The front cover closes a fan motor's barrel and locates its shaft. 20,000 are needed a year. Depths run from the barrel's front rim, positive inward, and angles clockwise as seen from the front.

- Barrel: 104 mm bore, to be sealed by an O-ring. Six M4 × 16 screws, every 60° from 0° on a 111 mm circle, clamp 2.5 mm mounting plates on the cover's face and need at least 8 mm of thread in the barrel. A 3 mm pin at 150° on that circle stands 2.5 mm out of the rim.
- Bearing: 32 mm outside, from −1.7 to 7.3. It takes 275 N radially, 785 N inward and 250 N outward.
- Seal: 24 mm outside, 5 mm wide, in front of the bearing. A circlip for the 15 mm shaft goes on from the front before it.
- Three M3 screws come from the rear at 15°, 135° and 255° on a 96.6 mm circle, their tips at 0.5.
- Keep clear: coils from 4 inward, between radii 31 and 45.2; magnets from 7.5, between radii 22.5 and 29.5; rotor core from 11.5; impeller hub in front of −14.
- Dust and splashing water outside.

The 785 N inward knock shapes the hub. The bearing meets a bore circlip in a 33.7 mm groove: 785 N on 88 mm² of groove wall is 9 MPa, with 2 mm of metal behind it. Outward, the outer ring bears on a shoulder with 6.8 mm of metal in front of it. The shoulder's 23 mm opening lets the shaft's circlip through from the front.

I die cast it in A380 and turn the spigot and bearing seat in one setting, so the bearing follows the barrel's axis. The seal's seat, in a 4 mm high boss, is turned in a second.

The rim is 4.5 mm thick, which leaves the M4 screws 9 mm of thread. Within it a 2.5 mm web with six ribs joins hub and spigot and stays in front of the coils. The O-ring groove is 1.15 mm deep for a 1.5 mm cord. The three M3 holes are blind, so they open no path for water.

The part in CadQuery (millimetres):

```python
"""Front cover. z runs inward from its front face; the barrel's front rim is at z = 4.5."""

import math
import cadquery as cq

SCREWS, SCREW_R, SCREW_CLEAR = 6, 55.5, 4.5
STOCK = 0.5
BOSS_DRAFT = 3
WALL, CAST_ROUND, LEAD_IN = 2.5, 0.8, 0.5
COVER_D, RIM_T, RIM_ROUND = 126, 4.5, 0.4
BOSS_FOOT, BOSS_TOP, BOSS_H = 45, 32, 4
SEAL_OD = 24
SEAL_W = 5
SEAL_STOP, SEAL_LEAD = 23, 0.3  # the opened shaft circlip passes the stop
SPIGOT_BORE, SPIGOT_END_Z, HUB_D = 98.4, 11.5, 38
COVER_RIB_W, COVER_RIB_Z = 2.5, 8
FRONT_BORE = 104
DOWEL_ANGLE = 150
DOWEL_D = 3
DOWEL_PROUD = 2.5
DOWEL_PLAY = 0.2
GROOVE_DEPTH = 1.15
GROOVE_W = 2
SPIGOT_PLAY = 0.04
FRONT_GROOVE_Z = 7.5
TIES = (15, 135, 255)
TIE_R = 48.3
TIE_D = 3
TIE_PITCH = 0.5
TIE_BOSS_D, TIE_TAP, TIE_DRILL = 6, 7.5, 8.7
BEARING_OD = 32
BEARING_W = 9
FRONT_BEARING_Z = 2.8
BORE_CLIP_GROOVE = 33.7
BORE_CLIP_SLOT = 1.3
BORE_CLIP_EDGE = 2
BORE_CLIP_Z = FRONT_BEARING_Z + BEARING_W
FRONT_HUB_Z = BORE_CLIP_Z + BORE_CLIP_SLOT + BORE_CLIP_EDGE


def tan(degrees):
    return math.tan(math.radians(degrees))


def polar(r, degrees):
    return r * math.cos(math.radians(degrees)), r * math.sin(math.radians(degrees))


def profile(*points, rounds=None):
    """A closed section through the points; rounds gives the radius at some of them, by index."""
    section = cq.Sketch().polygon([*points, points[0]])
    for k, radius in (rounds or {}).items():
        section = section.vertices(cq.NearestToPointSelector((*points[k], 0))).fillet(radius).reset()
    return section


def turned(*points, rounds=None):
    """A solid of revolution about z from (radius, z) corners; rounds gives the radius at some of them, by index."""
    return cq.Workplane("XZ").placeSketch(profile(*points, rounds=rounds)).revolve(360, (0, 0), (0, 1))


def cover_casting():
    back, spigot, seat, hole = RIM_T + STOCK, FRONT_BORE / 2 + 0.3, BEARING_OD / 2 - 0.3, SEAL_STOP / 2 - 0.4
    lean, stop = tan(BOSS_DRAFT), SEAL_W - BOSS_H - STOCK
    cover = turned(
        (SEAL_OD / 2 - 0.3, -BOSS_H), (BOSS_TOP / 2, -BOSS_H), (BOSS_FOOT / 2, 0), (COVER_D / 2 - 0.1, 0), (COVER_D / 2 + 0.05, back),
        # Spigot, web and bearing hub
        (spigot + 0.3, back), (spigot, SPIGOT_END_Z), (SPIGOT_BORE / 2, SPIGOT_END_Z), (SPIGOT_BORE / 2 - (SPIGOT_END_Z - WALL) * lean, WALL),
        (HUB_D / 2 + (FRONT_HUB_Z - WALL) * lean, WALL), (HUB_D / 2, FRONT_HUB_Z), (seat, FRONT_HUB_Z),
        (seat - (FRONT_HUB_Z - FRONT_BEARING_Z) * lean, FRONT_BEARING_Z + STOCK), (hole + 0.1, FRONT_BEARING_Z + STOCK), (hole - 0.1, stop), (SEAL_OD / 2 - 0.6, stop),
        rounds={3: RIM_ROUND, 5: STOCK, 8: CAST_ROUND, 9: 2 * CAST_ROUND, 12: CAST_ROUND})

    # Six ribs from the hub to the spigot
    root, foot = (COVER_RIB_W + 3) / 2, (COVER_RIB_W + 0.3) / 2
    crest = foot - COVER_RIB_Z * lean
    section = profile(
        (-root, WALL - 1), (root, WALL - 1), (root, WALL), (foot, WALL),
        (crest, WALL + COVER_RIB_Z), (-crest, WALL + COVER_RIB_Z), (-foot, WALL), (-root, WALL),
        rounds={3: CAST_ROUND, 6: CAST_ROUND})
    rib = (
        cq.Workplane("YZ", origin=(SEAL_OD / 2, 0, 0))
        .placeSketch(section)
        .extrude(FRONT_BORE / 2)
        .intersect(turned((HUB_D / 2 - 1, 0), (spigot - 2, 0), (spigot - 2, RIM_T), (HUB_D / 2 - 1, COVER_RIB_Z)))
    )
    for k in range(SCREWS):
        cover = cover.union(rib.rotate((0, 0, 0), (0, 0, 1), k * 360 / SCREWS))

    # Bosses of the tie screws
    boss = cq.Solid.makeCone(TIE_BOSS_D / 2 + (SPIGOT_END_Z - WALL) * lean, TIE_BOSS_D / 2, SPIGOT_END_Z - WALL + 1)
    cover = cover.union(
        cq.Workplane("XY", origin=(0, 0, WALL - 1))
        .pushPoints([polar(TIE_R, a) for a in TIES])
        .eachpoint(lambda loc: boss.moved(loc), True)
    )
    screw_hole = cq.Solid.makeCone(SCREW_CLEAR / 2 + back * lean, SCREW_CLEAR / 2, back)
    return cover.cut(
        cq.Workplane("XY")
        .polarArray(SCREW_R, 0, 360, SCREWS)
        .eachpoint(lambda loc: screw_hole.moved(loc), True)
    )


spigot, seat, seal = (FRONT_BORE - SPIGOT_PLAY) / 2, BEARING_OD / 2, SEAL_OD / 2
groove_end = BORE_CLIP_Z + BORE_CLIP_SLOT
cover = cover_casting()

# Rim's seat, spigot and O-ring groove
cover = cover.cut(turned(
    (spigot, RIM_T), (COVER_D, RIM_T), (COVER_D, SPIGOT_END_Z), (spigot - LEAD_IN, SPIGOT_END_Z), (spigot, SPIGOT_END_Z - LEAD_IN)))
cover = cover.cut(
    cq.Workplane("XY", origin=(0, 0, FRONT_GROOVE_Z))
    .circle(COVER_D / 2)
    .circle(FRONT_BORE / 2 - GROOVE_DEPTH)
    .extrude(GROOVE_W)
)

# Seal seat, bearing seat and circlip groove
cover = cover.cut(turned(
    (0, -BOSS_H), (seal + SEAL_LEAD, -BOSS_H), (seal, SEAL_LEAD - BOSS_H), (seal, SEAL_W - BOSS_H), (SEAL_STOP / 2, SEAL_W - BOSS_H), (SEAL_STOP / 2, FRONT_BEARING_Z),
    (seat, FRONT_BEARING_Z), (seat, BORE_CLIP_Z), (BORE_CLIP_GROOVE / 2, BORE_CLIP_Z), (BORE_CLIP_GROOVE / 2, groove_end), (seat, groove_end),
    (seat, FRONT_HUB_Z - LEAD_IN), (seat + LEAD_IN, FRONT_HUB_Z), (0, FRONT_HUB_Z)))

# Blind holes for the tie screws and the dowel
ties = cq.Workplane("XY", origin=(0, 0, SPIGOT_END_Z)).pushPoints([polar(TIE_R, a) for a in TIES])
cover = cover.cut(ties.circle(TIE_D / 2).extrude(-TIE_TAP))
cover = cover.cut(ties.circle((TIE_D - TIE_PITCH) / 2).extrude(-TIE_DRILL)) if False else cover.cut(
    cq.Workplane("XY", origin=(0, 0, SPIGOT_END_Z))
    .pushPoints([polar(TIE_R, a) for a in TIES])
    .circle((TIE_D - TIE_PITCH) / 2)
    .extrude(-TIE_DRILL)
)
cover = cover.cut(
    cq.Workplane("XY", origin=(0, 0, RIM_T))
    .pushPoints([polar(SCREW_R, DOWEL_ANGLE)])
    .circle((DOWEL_D + DOWEL_PLAY) / 2)
    .extrude(-(DOWEL_PROUD + LEAD_IN))
)

result = cover
```
